Design a robot's link from elbow to wrist, 300 a year. Datum: elbow axis; x to the wrist, z up, y along the axis.

- Reducer, inserted from -y: Ø124 pilot; Ø145 flange seating at y -39; 16 M6 on Ø135.
- Motor, 80 mm square: face y 16, Ø70 pilot, four M6 on Ø90, within 0.03 mm of the reducer's axis.
- Between motor and reducer: shaft seal 30 × 47 × 7.
- Two M8 grease plugs to the reducer, clear of the motor: face y 16, x 0, z -52 and 52.
- Zero pin, Ø6: face y -67, x 0, z -82.
- Wrist shaft: Ø32 at x 546, clamped over 68 mm, with 10 mm key.
- Two M12 buffer screws: face y -67, radius 95, at 10° and 159°.
- Valve box: four M6 at z 84, x -64 and 44, y -28 and 4.
- Socket bracket: two M5 at x 146, y 57, z -4 and 20.
- Cable clips, M5: x 415, z 48; x -84, z -14.
- Emergency stop: a Ø18 pin, 52 mm from the wrist axis, must be met 53° below the arm's line.

Peak elbow torque is 412 N m. Keep it light.

So many seats in one light link call for a casting, and at 300 a year for sand: A356 aluminium with a cored beam.

The elbow is a drum of 162 mm that takes the reducer from one side and the motor from the other. Both seats share an axis. The beam is a closed box with 7 mm walls, 108 × 103 mm near the elbow and tapering to the wrist. If the tip jams, the peak torque makes 412 / 0.546 = 755 N there and only about 4 MPa near the beam's root, so the wall suits pouring rather than strength.

Two 60 × 30 mm windows in the motor's flank hold the core and let the sand out. That flank is scooped back round the motor.

The wrist end is a solid eye, 68 mm long, with a keyway and a lug below it for the emergency stop. Pads and bosses rise where box, bracket, clips and buffers are screwed on.

CAD program (build123d, mm):

```python
"""Forearm."""

import math
from typing import NamedTuple
from build123d import *

def level(z, x=0, y=0, up=1):
    """A face at height z that looks up (1) or down (-1)."""
    return Plane((x, y, z), x_dir=(1, 0, 0), z_dir=(0, 0, up))


def outer(y, x=0, z=0):
    """A face that looks to the outer side; its sketch axes are x and z."""
    return Plane((x, y, z), x_dir=(1, 0, 0), z_dir=(0, -1, 0))


def inner(y, x=0, z=0):
    """A face that looks to the motor side; its sketch axes are x and -z."""
    return Plane((x, y, z), x_dir=(1, 0, 0), z_dir=(0, 1, 0))


def across(x, y=0, z=0, way=1):
    """A face that looks forward (1) or back (-1); its second sketch axis is z."""
    return Plane((x, y, z), x_dir=(0, way, 0), z_dir=(way, 0, 0))


def polar(radius, angle):
    return radius * math.cos(math.radians(angle)), radius * math.sin(math.radians(angle))


def ring(diameter, count, start=0):
    return [polar(diameter / 2, start + 360 * k / count) for k in range(count)]


def corners(wide, high):
    return [(a * wide / 2, b * high / 2) for a, b in ((1, 1), (-1, 1), (-1, -1), (1, -1))]


PITCH = {3: 0.5, 4: 0.7, 5: 0.8, 6: 1, 8: 1.25, 10: 1.5, 12: 1.75, 14: 1.5, 16: 2, 20: 1.5, 30: 1.5}
CLEAR = {3: 3.4, 4: 4.5, 5: 5.5, 6: 6.6, 8: 9, 10: 11, 12: 13.5, 16: 18}
TAP_DRILL = {3: 2.5, 4: 3.3, 5: 4.2, 6: 5, 8: 6.8, 10: 8.5, 12: 10.2, 14: 12.5, 16: 14}
DRILL_POINT = 140


class Holes(NamedTuple):
    """Like holes whose mouths lie in a face: drilled, reamed or tapped (d is then the thread)."""
    face: Plane
    points: list
    d: float
    depth: float
    kind: str = "drill"
    blind: bool = False
    spot: tuple = None      # diameter and height of a counterbore or spot face above the mouths
    point: float = DRILL_POINT

    @property
    def drilled(self):
        """Depth of the drill's full diameter."""
        spare = {"tap": 3 * PITCH.get(self.d, 0), "ream": 0.52, "drill": 0}[self.kind]
        return self.depth + spare * self.blind

    def places(self, lift=0):
        return [self.face.location * Pos(x, y, lift) for x, y in self.points]

    def passing(self, face, depth, spot=None):
        """The clearance holes for these threads, in the piece that is screwed on."""
        return Holes(face, self.points, CLEAR[self.d], depth, spot=spot)

    def threads(self):
        return [{"male": False, "d": self.d, "pitch": PITCH[self.d], "from": list(a.position), "to": list(b.position)}
                for a, b in zip(self.places(), self.places(-self.depth))]


def tapped(face, points, d, depth, blind=True):
    return Holes(face, points, d, depth, "tap", blind)


def reamed(face, points, d, depth, blind=True):
    return Holes(face, points, d, depth, "ream", blind)


class Seat(NamedTuple):
    """A stepped bore under a face. Steps: diameter, depth, and the lead-in at its mouth (0 where nothing fits)."""
    face: Plane
    steps: list


class Motor(NamedTuple):
    """AC servo motor; z = 0 on its flange, the shaft points to -z."""
    frame: float
    flange: float
    body: float
    cap_d: float
    length: float
    pilot_d: float
    pilot: float
    bolt_circle: float
    screw: int
    shaft_d: float
    shaft: float
    key: float
    stator_d: float
    rotor_d: float
    stack: float
    ribs: int
    seal: tuple = None      # the oil seal in its pilot: bore, diameter and width

    @property
    def bolts(self):
        return ring(self.bolt_circle, 4, 45)


class Reducer(NamedTuple):
    """Cycloidal reducer; z = 0 on its output face, the input lies toward +z."""
    output_d: float
    length: float
    body_d: float
    flange_d: float
    flange: tuple           # its two faces
    pilot_end: float
    case_bolts: list
    case_screw: int
    output_bolts: list
    output_screw: int
    dowel: tuple            # x, y and diameter of the pin that clocks the output
    hub_d: float            # of the input gear
    ratio: float
    seal_d: float           # of the lip seal between case and output

    @property
    def seal(self):
        return self.output_d, self.seal_d, OUTPUT_SEAL_W


class StopPin(NamedTuple):
    """A tough pin that takes a crash by bending in its neck, and is then renewed; z = 0 on the face that it stands in."""
    d: float
    seat: float
    neck_d: float
    neck: float             # where the cone from the seat ends
    length: float
    end_d: float            # under its polyurethane sleeve
    sleeve_d: float
    sleeve: float

    @property
    def outside(self):
        seat, neck, end, shoulder = (self.d - GLUE_GAP) / 2, self.neck_d / 2, self.end_d / 2, self.length - self.sleeve
        return [(seat - 1, -self.seat), (seat, 1 - self.seat), (seat, self.neck - STOP_CONE), (neck, self.neck),
                *[(neck, shoulder), (end, shoulder)] * (end < neck), (end, self.length - 1), (end - 1, self.length)]


SHOULDER_X, SHOULDER_Z = 170, 505
FOREARM_L = 546
SLOPE_STOPS = (-11, 111)
DRAFT = 1.5
GLUE_GAP = 0.05                                 # for retaining compound
GAUGE_D = 6                                     # each axis is zeroed with ground pins in reamed holes
MIDDLE_MOTOR = Motor(80, 10, 128, 76, 158, 70, 3, 90, 6, 19, 35, 6, 70, 42, 52, 3)
J3_REDUCER = Reducer(104, 65, 124, 145, (15, 35), 58, ring(135, 16, 11.25), 6,
                     [polar(39, a + b) for a in (30, 150, 270) for b in (-25, 0, 25)], 8, (0, -39, 8), 30, 121, 118)
OUTPUT_SEAL_W = 7
BUFFER_D = 24
STOP_THREAD_L = 21
J1_STOP = StopPin(25, 42, 20, 0, 62, 14, 20, 16)
STOP_CONE = 5
SLOPE_STOP = StopPin(22, 30, 15, 5, 76, *J1_STOP[-3:])
HOUSING_R, HOUSING_Y, HOUSING_NOSE_R = 108, (-65, 24), 90
NECK, NECK_Y = [(40, 296), (132, 296), (190, 384), (244, 430), (SHOULDER_X, SHOULDER_Z), (84, 446), (90, 392)], (-62, 10)
J2_STOP_R, J2_STOP_ANGLES, J2_LUG_L = 122, (72, 238), 56
J2_LUG = (22, 40, 34)                           # radius, then distance and radius of its root in the housing
J3_GAUGE_R = 82
EYE_R = 21
J3_OUTPUT_Y, J3_SEAL = -74, (30, 47, 7)
J3_BUFFER_R, J3_BUFFER_ANGLE = 95, 10
SLOPE_STOP_REACH = 2 * math.degrees(math.asin((BUFFER_D + SLOPE_STOP.sleeve_d) / 4 / J3_BUFFER_R))   # between the pin and a buffer that it touches
SLOPE_STOP_ANGLE = J3_BUFFER_ANGLE + SLOPE_STOP_REACH - SLOPE_STOPS[0]
ELBOW_R, ELBOW_Y = 81, (-67, 16)
FOREARM_WALL, FOREARM_EDGE_R = 7, 13
FOREARM_ROWS = [(30, -60, 56, -66, 70), (115, -54, 54, -41, 62), (200, -49, 50, -30, 56), (285, -45, 45, -27, 51),
                (370, -41, 41, -26, 45), (455, -36, 36, -27, 38), (540, -31, 31, -28, 31)]
FOREARM_ROOM_X, FOREARM_WINDOWS = (82, 490), (235, 420)
WINDOW_L, WINDOW_H, WINDOW_Z = 60, 30, 6
SCOOP_R = (62, 128)                             # the beam draws back from the J3 motor
FOREARM_END_R, FOREARM_END_Y = 33, 34
BOX_PAD_Z = 84
BOX_PAD = [(56, 50), (56, BOX_PAD_Z), (-76, BOX_PAD_Z), (-96, 60), (-94, 26), (-60, 10)]
J3_BUFFER_ANGLES, J3_LUG_R = (J3_BUFFER_ANGLE, SLOPE_STOP_ANGLE + SLOPE_STOPS[1] + SLOPE_STOP_REACH), 15
BRACKET_PAD, CLIP_PAD = (146, 57, 8), (415, 48)                       # x, y, z; x, z
ELBOW_PAD = (-84, -14)                                                # x and z; a clip there takes the harness
WRIST_SHAFT_D = 32
WRIST_KEY, WRIST_KEY_DEEP = (10, 8, 28), (5, 3.3)                     # DIN 6885 A, and its depth in shaft and eye: it holds the shaft against its nut
WRIST_KEYWAY_W = WRIST_KEY[0] + 0.05                                  # D10, so that the shaft slides in with its key
WRIST_STOP_SLOPE = -22
WRIST_STOP_R = 52
WRIST_STOP_ANGLE = -31
WRIST_SLEEVE_D = 18
END_LUG_ANGLE = WRIST_STOP_ANGLE + WRIST_STOP_SLOPE - math.degrees(math.asin(WRIST_SLEEVE_D / 2 / WRIST_STOP_R))
END_LUG, END_LUG_Y = [(20, 0), (59, 0), (59, -10), (28, -75)], 26     # radius, and angle from its face
J3_SEAT_Y = J3_OUTPUT_Y + J3_REDUCER.flange[1]
J3_SEAT = Seat(outer(ELBOW_Y[0]), [(J3_REDUCER.flange_d + 2, J3_SEAT_Y - ELBOW_Y[0], 0), (J3_REDUCER.body_d, 62, 1)])
J3_MOTOR_SEAT = Seat(inner(ELBOW_Y[1]), [(MIDDLE_MOTOR.pilot_d, 4, 1), (J3_SEAL[1], 15, 1), (40, 21, 0)])
FOREARM_END_SEAT = Seat(outer(-FOREARM_END_Y, FOREARM_L), [(WRIST_SHAFT_D, 2 * FOREARM_END_Y, 1)])
J3_CASE_THREADS = tapped(outer(J3_SEAT_Y), J3_REDUCER.case_bolts, 6, 17)
J3_BUFFER_THREADS = tapped(J3_SEAT.face, [polar(J3_BUFFER_R, a) for a in J3_BUFFER_ANGLES], 12, STOP_THREAD_L)
J3_GAUGE_HOLE = reamed(J3_SEAT.face, [(0, -J3_GAUGE_R)], GAUGE_D, 10)
J3_MOTOR_THREADS = tapped(J3_MOTOR_SEAT.face, MIDDLE_MOTOR.bolts, 6, 12)
J3_GREASE_PORTS = tapped(J3_MOTOR_SEAT.face, [(0, -52), (0, 52)], 8, 21, blind=False)
BOX_THREADS = tapped(level(BOX_PAD_Z), [(x, y) for x in (-64, 44) for y in (-28, 4)], 6, 12)
BRACKET_THREADS = tapped(inner(BRACKET_PAD[1], BRACKET_PAD[0], BRACKET_PAD[2]), [(0, -12), (0, 12)], 5, 9)
CLIP_THREAD = tapped(level(CLIP_PAD[1]), [(CLIP_PAD[0], 0)], 5, 10)
ELBOW_CLIP_THREAD = tapped(Plane((ELBOW_PAD[0], 0, ELBOW_PAD[1]), x_dir=(0, 0, 1), z_dir=(-1, 0, 0)), [(0, 0)], 5, 10)
FOREARM_TOOLING_HOLES = [Holes(outer(-50, 0, WINDOW_Z), [(x, 0) for x in FOREARM_WINDOWS], 5.5, 22),   # two lie opposite the windows
                         Holes(outer(ELBOW_Y[0]), [(-51, 73)], 8, ELBOW_Y[1] - ELBOW_Y[0])]


def turned(profile, face=Plane.XY):
    """A solid of revolution about the face's normal, from (radius, height) corners."""
    with BuildPart() as solid:
        with BuildSketch(Plane.XZ):
            with BuildLine():
                Polyline(*[p for p, q in zip(profile, profile[1:] + profile[:1]) if math.dist(p, q) > 1e-6], close=True)
            make_face()
        revolve(axis=Axis.Z)
    return face.location * solid.part


def rod(face, d, start, end, bore=0):
    """A round or a tube along the face's normal."""
    return turned([(bore / 2, start), (d / 2, start), (d / 2, end), (bore / 2, end)], face)


def boss(face, radius, length, draft=DRAFT):
    """A round boss that rises from the face and narrows by the draft."""
    return turned([(0, 0), (radius, 0), (radius - length * math.tan(math.radians(draft)), length), (0, length)], face)


def block(xs, ys, zs):
    return Solid.make_box(xs[1] - xs[0], ys[1] - ys[0], zs[1] - zs[0], Plane((xs[0], ys[0], zs[0])))


def outline(face, points, radius=0):
    """A polygon on a face, with its corners rounded."""
    with BuildSketch(face) as sketch:
        with BuildLine():
            Polyline(*points, close=True)
        make_face()
        if radius:
            fillet(sketch.vertices(), radius)
    return sketch.sketch


def rounded(face, wide, high, radius):
    return outline(face, corners(wide, high), radius)


def teardrop(face, radius, distance, tip):
    """Two circles, the second further along the sketch's y, and their tangents."""
    lean = math.degrees(math.asin((radius - tip) / abs(distance)))
    way = math.copysign(1, distance)
    (ax, ay), (bx, by) = polar(radius, way * lean), polar(tip, way * lean)
    with BuildSketch(face) as sketch:
        with BuildLine():
            ThreePointArc((-ax, ay), (0, -way * radius), (ax, ay))
            Line((ax, ay), (bx, distance + by))
            ThreePointArc((bx, distance + by), (0, distance + way * tip), (-bx, distance + by))
            Line((-bx, distance + by), (-ax, ay))
        make_face()
    return sketch.sketch


def drafted(sketch, to_outer, to_inner, draft=DRAFT):
    """A sketch on a parting plane across y, drawn out to both sides with draft."""
    face = sketch.faces()[0]
    face = face if face.normal_at().Y < 0 else -face
    with BuildPart() as solid:
        extrude(face, to_outer, taper=draft)
        extrude(-face, to_inner, taper=draft)
    return solid.part


def hole_cutters(holes):
    r = holes.d / 2
    core = TAP_DRILL[holes.d] / 2 if holes.kind == "tap" else r - 0.1 * (holes.kind == "ream")
    mouth = [(0, holes.spot[1] + 2), (holes.spot[0] / 2, holes.spot[1] + 2), (holes.spot[0] / 2, 0), (r, 0)] if holes.spot else [(0, 0.5), (r, 0.5)]
    if not holes.blind:
        end = [(r, -holes.depth - 1), (0, -holes.depth - 1)]
    else:
        end = [(r, -holes.depth)] + [(core, -holes.depth), (core, -holes.drilled)] * (core < r)
        end.append((0, -holes.drilled - core / math.tan(math.radians(holes.point / 2))))
    cutter = turned(mouth + end)
    return [place * cutter for place in holes.places()]


def seat_cutter(seat):
    profile, top = [(0, 0)], 0
    for d, depth, lead in seat.steps:
        profile += [(d / 2 + lead, -top), (d / 2, -top - lead)] if lead else [(d / 2, -top)]
        profile.append((d / 2, -depth))
        top = depth
    return turned(profile + [(0, -top)], seat.face)


def machine(*features):
    """Cuts seats and holes from the piece in hand."""
    seats = [seat_cutter(feature) for feature in features if isinstance(feature, Seat)]
    holes = [cutter for feature in features if isinstance(feature, Holes) for cutter in hole_cutters(feature)]
    add(seats + holes, mode=Mode.SUBTRACT)


def shoulder(stock=0):
    """The shoulder joint's housing, which belongs to another casting; the forearm doesn't use it."""
    back, front = -HOUSING_Y[0] + stock, HOUSING_Y[1] + stock
    axis = inner(0, SHOULDER_X, SHOULDER_Z)
    with BuildPart() as housing:
        add(turned([(0, -back), (HOUSING_R - back * math.tan(math.radians(DRAFT)), -back), (HOUSING_R, 0), (HOUSING_R - 3, 8),
                    (HOUSING_NOSE_R, HOUSING_Y[1] - 1), (HOUSING_NOSE_R - 0.2, front), (0, front)], axis))
        fillet([e for e in housing.edges().filter_by(GeomType.CIRCLE) if abs(e.radius - HOUSING_R + 3) < 0.01], 12)
        add(drafted(outline(outer(0), NECK, 6), -NECK_Y[0], NECK_Y[1]))
        for x, y in ring(2 * HOUSING_NOSE_R - 4, 4, 45):
            add(boss(Plane(axis.location * Pos(x, y)), 17, HOUSING_Y[1] - 2, 5))
        for angle in J2_STOP_ANGLES:
            lug = Plane(outer(-back, SHOULDER_X, SHOULDER_Z).location * Rot(0, 0, angle + 90) * Pos(0, -J2_STOP_R))
            with BuildPart() as rounded_lug:
                extrude(teardrop(lug, *J2_LUG), -J2_LUG_L - stock)
                fillet(rounded_lug.edges().group_by(Axis.Y)[-1], 14)
    return housing.part


def eye(x, z, parting, ys, radius=EYE_R, stock=(0, 0)):
    """A round eye across y, drafted both ways from the parting."""
    return [boss(outer(parting, x, z), radius, parting - ys[0] + stock[0]), boss(inner(parting, x, z), radius, ys[1] - parting + stock[1])]


def beam_section(x, y0, y1, z0, z1, inset=0):
    """A section of the forearm: flat flanks, and a top and bottom that fall away from the parting by 2 degrees."""
    y0, y1, z0, z1, slope = y0 + inset, y1 - inset, z0 + inset, z1 - inset, math.tan(math.radians(2))
    with BuildSketch(across(x)) as section:
        Polygon((0, z0), (y1, z0 + y1 * slope), (y1, z1 - y1 * slope), (0, z1), (y0, z1 + y0 * slope), (y0, z0 - y0 * slope), align=None)
        fillet([v for v in section.vertices() if abs(v.X) > 1], FOREARM_EDGE_R - inset)
    return section.sketch


def scoop(deeper=0):
    """The hollow in which the J3 motor stands."""
    rise = FOREARM_ROWS[0][2] + 1 - ELBOW_Y[1]
    return turned([(0, -2), (SCOOP_R[0], -2), (SCOOP_R[1], rise), (0, rise)], inner(ELBOW_Y[1] - deeper))


def forearm_body(stock=0):
    with BuildPart() as body:
        loft([beam_section(*row) for row in FOREARM_ROWS])
        add(scoop(), mode=Mode.SUBTRACT)
        add(boss(outer(0), ELBOW_R, stock - ELBOW_Y[0]))
        add(turned([(0, 0), (ELBOW_R, 0), (ELBOW_R - 0.3, 9), (SCOOP_R[0] + 6, ELBOW_Y[1] - 1), (SCOOP_R[0], ELBOW_Y[1] - 1),
                    (SCOOP_R[0] - 1, ELBOW_Y[1] + stock), (0, ELBOW_Y[1] + stock)], inner(0)))
        for y, shrink in ((ELBOW_Y[0] + 4, 2), (0, 0), (ELBOW_Y[1] - 4, 0.5)):
            with BuildSketch(outer(y)):
                top = [(x, z + stock * (1 - shrink / 4)) for x, z in BOX_PAD[1:3] if stock]
                Polygon(*[(x - math.copysign(shrink, x), z + shrink * (z < 45)) for x, z in BOX_PAD[:2] + top + BOX_PAD[2:]], align=None)
        loft(ruled=True)
        for x, z in J3_BUFFER_THREADS.points:
            add(boss(outer(0, x, z), J3_LUG_R, stock - ELBOW_Y[0]))
        add(boss(outer(0, *J3_GAUGE_HOLE.points[0]), 9, stock - ELBOW_Y[0]))
        add(eye(FOREARM_L, 0, 0, (-FOREARM_END_Y, FOREARM_END_Y), FOREARM_END_R, (stock, stock)))
        add(drafted(outline(outer(0, FOREARM_L), [polar(r, END_LUG_ANGLE + a) for r, a in END_LUG], 3), END_LUG_Y, END_LUG_Y))
        x, y, z = BRACKET_PAD
        extrude(rounded(inner(y - 22, x, z), 30, 46, 8), 22 + stock, taper=3)
        add(turned([(0, -20), (14, -20), (11, stock), (0, stock)], level(CLIP_PAD[1], CLIP_PAD[0])))
        add(turned([(0, -12), (11, -12), (9, stock), (0, stock)], across(ELBOW_PAD[0], 0, ELBOW_PAD[1], -1)))
    return body.part


def forearm_windows(reach=70):
    with BuildPart() as windows:
        for x in FOREARM_WINDOWS:
            with BuildSketch(inner(0, x, WINDOW_Z)):
                SlotOverall(WINDOW_L, WINDOW_H)
        extrude(amount=reach)
    return windows.part


def forearm_room():
    with BuildPart() as room:
        loft([beam_section(*row, FOREARM_WALL) for row in FOREARM_ROWS])
        add(block(FOREARM_ROOM_X, (-ELBOW_R, ELBOW_R), (-ELBOW_R, ELBOW_R)), mode=Mode.INTERSECT)
        add(scoop(FOREARM_WALL + 2), mode=Mode.SUBTRACT)
        add(rod(J3_BUFFER_THREADS.face.shift_origin(J3_BUFFER_THREADS.places()[0].position), 2 * J3_LUG_R - 2, -STOP_THREAD_L - 11, 0), mode=Mode.SUBTRACT)
        x, y, z = BRACKET_PAD
        extrude(rounded(inner(y - 18, x - 8, z), 46, 46, 8), 18, mode=Mode.SUBTRACT)
        add(rod(level(CLIP_PAD[1], CLIP_PAD[0]), 20, -18, 0), mode=Mode.SUBTRACT)
        add(forearm_windows())
    return room.part


with BuildPart() as forearm:
    add(forearm_body())
    add(forearm_room(), mode=Mode.SUBTRACT)
    machine(J3_SEAT, J3_MOTOR_SEAT, FOREARM_END_SEAT, J3_CASE_THREADS, J3_BUFFER_THREADS, J3_MOTOR_THREADS, J3_GREASE_PORTS, J3_GAUGE_HOLE,
            BOX_THREADS, BRACKET_THREADS, CLIP_THREAD, ELBOW_CLIP_THREAD, *FOREARM_TOOLING_HOLES)
    add(Pos(FOREARM_L) * block((-WRIST_KEYWAY_W / 2, WRIST_KEYWAY_W / 2), (-FOREARM_END_Y, FOREARM_END_Y), (0, WRIST_SHAFT_D / 2 + WRIST_KEY_DEEP[1])), mode=Mode.SUBTRACT)

result = forearm.part
```
